This plate is one side of the link in a robot's joint. It holds the pitch pivot and that pivot's drive. Datum: the pivot's axis on the plate's inner face, x forward, y up.

- Pivot bearing 32 x 7 mm at the origin, entered from inside.
- Pinion axis at x -42.5. Its end bearing is 21 x 5 mm. Round it stands the motor's 32 mm housing, open to three M3 screws from outside at 13 mm radius: above, below and behind.
- A fixed 6 mm pin at x 25 limits the swing.
- At the rear, the plate lies on a block from x -82 to -61, with M4 threads at (-77, 12) and (-66, -12), and 4 mm dowels at (-77, -12) and (-66, 12).
- Covers rest on the long edges at y ±21 and are screwed there with M3 at x -55 and -29.
- The drive's peak torque of 42 N m passes through this plate into the block.
- Annual need: six.

Gear centres decide this part. Both bearing seats, the motor's recess and the dowel holes are therefore milled from the inner face in one set-up. The second set-up faces the outside and sinks the screws. The material is 7075, 8 mm thick.

Each bearing seat leaves a lip or floor, so the bearings locate endways without rings. A 1 mm recess centres the motor's housing round the pinion.

The plate is 42 mm high. Its round nose is centred 10 mm ahead of the pivot. If it were concentric, it would end at x 21, and the stop pin needs metal out to 28; as built it ends at 31.

At the rear, one dowel hole is round and the other a slot pointing at it, so small errors in spacing don't jam. The dowels are 26.4 mm apart, and 42 N m puts 1,590 N on each: 127 MPa in shear. Where the pinion's seat weakens the plate, bending gives about 30 MPa.

The part in CadQuery (millimetres):

```python
"""Drive link plate."""

import math
import cadquery as cq

LINK_L = 90
CHEEK_T = 8
MODULE = 1
WHEEL_TEETH = 68
PINION_TEETH = 17
CENTRES = MODULE * (WHEEL_TEETH + PINION_TEETH) / 2
HUB_R = 21
STOP_R = 25
STOP_PIN = 6
SEAT_D = 32
SEAT_W = 7
SEAT_LIP = 28
SMALL_W = 5
STUB_OD = 21
SEAT_BORE = SEAT_D - 0.02
STUB_SEAT = STUB_OD - 0.01
MOTOR_D = 32
MOTOR_PCD = 26
MOTOR_BOSS = 19
LANTERN_SINK = 1
LANTERN_BOLTS = [(0, MOTOR_PCD / 2), (-MOTOR_PCD / 2, 0), (0, -MOTOR_PCD / 2)]
GUARD_THREAD = 6.5
LEDGE_BOLTS = (35, 61)
NOSE = 10
WING_Y0 = 8
WING_BOLTS, WING_DOWELS = [(13, 12), (24, -12)], [(13, -12), (24, 12)]  # along the link, above the pitch axis
THREAD = {3: 0.5, 4: 0.7, 5: 0.8}
CLEAR = {3: 3.4, 4: 4.5, 5: 5.5}
SINK = {3: (6, 3.2), 4: (8, 4.2), 5: (10, 5.2)}  # counterbores for cap screws
COUNTERSINK = {3: 6.8, 4: 9.1}
DOWEL = 4
DOWEL_SLOT = 0.6
PIN_PRESS = 0.02
DOWEL_SLIP = DOWEL + 0.02
STOP_PIN_SEAT = STOP_PIN - PIN_PRESS
LEAD = 0.4  # lead-in chamfers


def moved(points, dx, dy=0):
    return [(x + dx, y + dy) for x, y in points]


def bearing_seat(plate):
    return (
        plate.pushPoints([(0, 0)]).circle(SEAT_BORE / 2).cutBlind(SEAT_W)
        .pushPoints([(0, 0)]).circle(SEAT_LIP / 2).cutBlind(CHEEK_T)
        .faces("<Z").edges(cq.selectors.NearestToPointSelector((0, 0, 0))).chamfer(LEAD)
    )


def drive_seats(plate):
    """What the plate needs for its drive: the recess for the lantern, which is the motor's housing, and the seats of the pinion's end bearing and the stop pin."""
    for d, depth in (
        (MOTOR_D, LANTERN_SINK),
        (STUB_SEAT, LANTERN_SINK + SMALL_W),
        (MOTOR_BOSS, LANTERN_SINK + SMALL_W + 0.5),
    ):
        plate = plate.pushPoints([(-CENTRES, 0)]).circle(d / 2).cutBlind(depth)
    return (
        plate.faces(">Z").workplane(origin=(0, 0, CHEEK_T))
        .pushPoints(moved(LANTERN_BOLTS, -CENTRES)).cskHole(CLEAR[3], COUNTERSINK[3], 90)
        .pushPoints([(STOP_R, 0)]).hole(STOP_PIN_SEAT)
    )


def sunk_bolts(plate, at, d=4):
    return plate.pushPoints(at).cboreHole(CLEAR[d], *SINK[d])


def dowel_pair(plate, at):
    """A round hole locates; a slot that points at it only clocks."""
    (x0, y0), (x1, y1) = at
    angle = math.degrees(math.atan2(y1 - y0, x1 - x0))
    return (
        plate.pushPoints([(x0, y0)]).hole(DOWEL_SLIP)
        .pushPoints([(x1, y1)]).slot2D(DOWEL_SLOT + DOWEL_SLIP, DOWEL_SLIP, angle).cutBlind(-CHEEK_T)
    )


def edge_threads(plate, xs, edges):
    """M3 in the plate's long edges, drilled two pitches deeper."""
    for y in edges:
        way = math.copysign(1, y)
        for d, depth in ((3, GUARD_THREAD), (3 - THREAD[3], GUARD_THREAD + 2 * THREAD[3])):
            threads = (
                cq.Workplane("XZ", origin=(0, y, CHEEK_T / 2))
                .pushPoints([(x, 0) for x in xs]).circle(d / 2).extrude(way * depth)
            )
            plate = plate.cut(threads)
    return plate


LEDGE_THREADS = [y - LINK_L for y in LEDGE_BOLTS]


def make_drive_link_plate():
    plate = (
        cq.Workplane("XY")
        .moveTo(NOSE, HUB_R)
        .threePointArc((NOSE + HUB_R, 0), (NOSE, -HUB_R))
        .lineTo(WING_Y0 - LINK_L, -HUB_R)
        .lineTo(WING_Y0 - LINK_L, HUB_R)
        .close()
        .extrude(CHEEK_T)
        .edges("|Z and <X").fillet(4)
    )
    plate = bearing_seat(plate)
    plate = drive_seats(plate)
    plate = sunk_bolts(plate, moved(WING_BOLTS, -LINK_L))
    plate = dowel_pair(plate, moved(WING_DOWELS, -LINK_L))
    return edge_threads(plate, LEDGE_THREADS, (-HUB_R, HUB_R))


result = make_drive_link_plate()
```
